- The underside of a small aircraft's detachable left wing.
- Datum: the wing's apex, x forward; s is the distance from the centre line along the wing.
- It runs from s = 180.5 to 1,345, straight between two similar sections: chord 383 mm with its nose at x = −94, and chord 240 mm with its nose at x = −700. The surface is at most about 13 mm deep.
- Foam behind most of it supports it in cells no wider than 26 mm. Near the root a wooden block does so, with two round openings of 25 and 44 mm.
- An elevon occupies s = 867 to 1,328. Its hinge line runs from x = −692 to −886 there, and it swings 25° up and 20° down.
- A flush cover of 59.2 × 69.2 mm lies square to the hinge line: 24.4 to 83.6 mm ahead of it, and 12.4 to 81.6 mm outboard of the elevon's inner end.
- Air load 0.9 kPa; must stay smooth in full sun. Weight matters.
- 300 a year.

A long, shallow shell, 13 mm deep and without undercuts, draws straight off a single-sided form. I thermoform it from PC-ABS and rout the edges and openings.

The foam lets the wall be thin. At 0.8 mm, a 26 mm cell sags about 0.01 mm under 0.9 kPa, and the block's 44 mm opening, even if empty, about 0.03 mm. Each further 0.1 mm would add nearly 40 g.

Full sun is harder on it. PC-ABS grows by about 0.065 mm per metre and kelvin more than the wood that holds it, so over an empty 44 mm opening a 0.8 mm skin buckles once it is about 18 K warmer than when it was bonded; full sun can bring some 50 K. The 25 mm opening holds to about 55 K. I therefore ask the block's designer to fill the 44 mm opening with a foam plug of that diameter, as deep as the block, flush with it and bonded in before the wing is closed. The skin runs plain over the plug and is bonded to it; without the plug it wouldn't stay smooth there.

The swept outline would need a sheet of about 850 × 1,165 mm plus margins. Turned by 15° it fits 520 × 1,345 mm, so it is formed lying aslant.

The elevon's notch leaves 1.5 mm at each end and stops 0.7 mm ahead of the hinge line, with 1.6 mm corners. The cover's opening is 60 × 70 mm, for an even 0.4 mm gap, with 4 mm corners that a router cutter can follow.

The part in CadQuery (millimetres):

```python
"""Left lower skin."""

import math
import cadquery as cq

CORNER = 4  # of every routed opening
SWEEP = 27.5
ROOT_CHORD, TIP_CHORD = 405, 240
SEAM, SEAM_GAP, TIP = 180, 1, 1345
SKIN = 0.8
FOIL_X = (0, 0, 0.10, 0.36, 0.62, 0.82, 1)  # Bezier poles of the reflexed section, in chords
FOIL_Z = (0, 0.036, 0.028, 0.040, 0.039, 0.010, 0)
POLE_AFT = (1.1, 1.1, 0.5, 0, 0, 0, 0)  # how far each pole moves aft for 1 mm of wall
STUB_START, ROOT_SWELL, ROOT_BLEND = 34, 4.5, 12  # the fillet between wing and fuselage
SWELL_UP, SWELL_AFT = (0, 1, 1, 1, 1, 0.7, 0), (-1, -1, 0, 0, 1, 3, 5)
HINGE = 0.805
ELEVON_START, ELEVON_END, ELEVON_GAP = 867, 1328, 1.5
SKIN_EDGE = 0.7
SERVO_BAY = (24, 84, 12, 82)  # in the hinge's frame
SKIN_TURN = 15  # a swept skin lies aslant on its sheet


def nose_x(s):
    return -s * math.tan(math.radians(SWEEP))


def chord(s):
    return ROOT_CHORD + (TIP_CHORD - ROOT_CHORD) * s / TIP


def line_x(part, s):
    return nose_x(s) - part * chord(s)


def line_sweep(part):
    return math.degrees(math.atan((line_x(part, 0) - line_x(part, TIP)) / TIP))


def wing_poles(s, inset):
    """The lower side of a section, inset from the outside."""
    swell = ROOT_SWELL * math.exp((STUB_START - s) / ROOT_BLEND)
    points = []
    for k, (a, b, aft, up, back) in enumerate(zip(FOIL_X, FOIL_Z, POLE_AFT, SWELL_UP, SWELL_AFT)):
        x = nose_x(s) - chord(s) * a - inset * aft - swell * back
        z = chord(s) * b + SKIN * a - inset * (k > 0) + swell * up
        points.append(cq.Vector(x, s, -z))
    return points


def skin_section(s):
    outer, inner = wing_poles(s, 0), wing_poles(s, SKIN)
    return cq.Wire.assembleEdges([
        cq.Edge.makeBezier(outer),
        cq.Edge.makeLine(outer[-1], inner[-1]),
        cq.Edge.makeBezier(inner[::-1]),
        cq.Edge.makeLine(inner[0], outer[0]),
    ])


HINGE_SWEEP = line_sweep(HINGE)


def off_hinge(ahead, s):
    """x of a line that runs parallel to the hinge."""
    return line_x(HINGE, s) + ahead / math.cos(math.radians(HINGE_SWEEP))


def elevon_notch():
    s0, s1 = ELEVON_START - ELEVON_GAP, ELEVON_END + ELEVON_GAP
    return (
        cq.Workplane("XY", origin=(0, 0, -40))
        .polyline([
            (off_hinge(SKIN_EDGE, s0), s0),
            (off_hinge(SKIN_EDGE, s1), s1),
            (off_hinge(-90, s1), s1),
            (off_hinge(-90, s0), s0),
        ])
        .close()
        .extrude(80)
        .edges("|Z")
        .fillet(1.6)
    )


def servo_opening():
    x0, x1, y0, y1 = SERVO_BAY
    return (
        cq.Workplane("XY")
        .box(x1 - x0, y1 - y0, 80)
        .edges("|Z")
        .fillet(CORNER)
        .translate(((x0 + x1) / 2, (y0 + y1) / 2, 0))
        .rotate((0, 0, 0), (0, 0, 1), HINGE_SWEEP)
        .translate((line_x(HINGE, ELEVON_START), ELEVON_START, 0))
    )


ends = (SEAM + SEAM_GAP / 2, TIP)
skin = cq.Solid.makeLoft([skin_section(s) for s in ends], True)

result = (
    cq.Workplane(obj=skin)
    .cut(elevon_notch())
    .cut(servo_opening())
    .rotate((0, 0, 0), (0, 0, 1), -SKIN_TURN)
)
```
